A quadcopter's two landing legs hang from brackets on either side of its body. This member joins the brackets to the body. Datum: body centre, along the member's axis.

- Two body plates lie above and below it, 12.7 mm apart. Each takes one M3 screw per side, at ±64.5 mm, and ends at ±70.5 mm.
- Each bracket is a pair of flat cheeks 12.7 mm apart, gripping from 70.5 to 118 mm.
- Folding arms swing past, coming within 9.8 mm of the axis.
- Worst landing: 50 N upward, 121 mm from the centre and 100 mm to one side of the axis.
- It must not swivel between the plates.
- Outdoor use, humid storage.
- 100 needed a year.

With one screw per side in the plates, two short stubs would each swivel on their screws. A single tube through the body, held at two points 129 mm apart, cannot.

It is 12.7 mm square 6063-T6 with 0.8 mm walls, sawn to 236 mm so that it ends flush with the brackets. Its flat faces fill both 12.7 mm gaps and resist turning. The arms pass with about 3.4 mm to spare.

Landing bends it at the screw hole by 50 × (121 − 64.5) = 2.8 N m. With about 110 mm³ of section left there, that is 26 MPa. The offset load also twists it by 5 N m: 5,000 / (2 × 11.9² × 0.8) = 22 MPa in shear. Both are low for this alloy.

The two 3.2 mm holes are drilled in a jig, with a slight countersink at each mouth. The tube is anodised afterwards.

CAD program (build123d, mm):

```python
"""Cross tube."""

from build123d import *

TUBE = 12.7  # half-inch square tube
TUBE_WALL = 0.8
TUBE_CORNER = 0.4
M3_HOLE = 3.2  # ISO 273 close fit
M2_HOLE = 2.2  # ISO 273 close fit
LEAD_IN = {M3_HOLE: 0.3, M2_HOLE: 0.1}  # what the countersink at both mouths adds to a hole's radius; this tube has M3 holes only
TAB_SCREW = 64.5
CROSS_LENGTH = 236.0  # one tube from side to side, flush with the brackets' outer ends
CROSS_HOLES = [-TAB_SCREW, TAB_SCREW]
start = -CROSS_LENGTH / 2
length = CROSS_LENGTH
upright = CROSS_HOLES
across = ()
d = M3_HOLE

with BuildPart() as tube:
    with BuildSketch(Plane.YZ.offset(start)):
        RectangleRounded(TUBE, TUBE, TUBE_CORNER)
        Rectangle(TUBE - 2 * TUBE_WALL, TUBE - 2 * TUBE_WALL, mode=Mode.SUBTRACT)
    extrude(amount=length)
    for x, size, turn in [(x, d, 0) for x in upright] + [(x, M2_HOLE, 90) for x in across]:
        with Locations(Rot(turn, 0, 0), Rot(turn + 180, 0, 0)), Locations((x, 0, TUBE / 2)):
            CounterSinkHole(size / 2, size / 2 + LEAD_IN[size], depth=TUBE / 2, counter_sink_angle=90)

result = tube.part
```
